The tool flange of a robot wrist turns in a thin crossed-roller bearing. Something has to hold the bearing's inner ring against the flange's shoulder. Distances run outward from the bearing's outer face.

- Flange shaft: thread M68 × 1, full from 1.5 to 7.2 mm; beyond 8 mm it is 62 mm across.
- Inner ring: bore 70 mm, its face reaching out to 78 mm diameter. Outside that is the outer ring, which stands still.
- Space around: a fixed bore of 81 mm, 11 mm deep.
- Tilting moment on the bearing: up to 56 N m, and the ring must not lift.
- Runs in grease; must be tightened and released from the open end.
- 200 a year.

With a thread already on the shaft, a nut in the form of a thin ring is the shortest way to clamp the bearing. I turn it from C45 and cut the M68 × 1 thread in the same setting as the clamping face, so that the face runs true.

The first millimetre is only 75 mm across. It presses on the inner ring alone, and the 79 mm body behind it passes the fixed outer ring with 1 mm to spare. The body also keeps 1 mm from the 81 mm bore all round.

Clamping on a mean diameter of 72 mm, the preload must exceed 4 × 56 / 0.072 = 3.1 kN. The ring is 8 mm high, which engages all 5.7 mm of the shaft's thread, and the load there is slight. Flats for a spanner won't fit in the bore, so the open face has four holes, 3 mm across and 4 mm deep, on a 73.5 mm circle for a pin spanner. The thread is secured with adhesive, in two small drops of medium strength and not a full coat. At some 8 N/mm², a full coat would hold π × 68 × 5.7 × 8 × 0.034 = 330 N m. That is 4.5 kN on each of two 3 mm pins, which would break before the ring came loose. Drops that wet a tenth of the thread hold 33 N m, and the spanner can release that.

The part in CadQuery (millimetres):

```python
"""Lock ring. Z runs outward along the flange's axis; the bearing's outer face, where the ring clamps, is at z = 74."""

import cadquery as cq

BREAK = 0.4
FLANGE_BEARING = (70, 86, 8)
FLANGE_BEARING_AT = 66
LOCK_AT = FLANGE_BEARING_AT + FLANGE_BEARING[2]
LOCK_THREAD = 68
LOCK_END = 82

outside = [
    (75 / 2 - BREAK, LOCK_AT),
    (75 / 2, LOCK_AT + BREAK),
    (75 / 2, LOCK_AT + 1),
    (79 / 2, LOCK_AT + 1),
    (79 / 2, LOCK_END - BREAK),
    (79 / 2 - BREAK, LOCK_END),
]
bore = [
    (LOCK_THREAD / 2 + BREAK, LOCK_AT),
    (LOCK_THREAD / 2, LOCK_AT + BREAK),
    (LOCK_THREAD / 2, LOCK_END - BREAK),
    (LOCK_THREAD / 2 + BREAK, LOCK_END),
]

blank = cq.Workplane("XZ").polyline(outside + bore[::-1]).close().revolve(360, (0, 0), (0, 1))

# spanner holes
result = (
    blank.faces(">Z")
    .workplane(origin=(0, 0, LOCK_END))
    .polarArray(73.5 / 2, 0, 360, 4)
    .hole(3, 4)
)
```
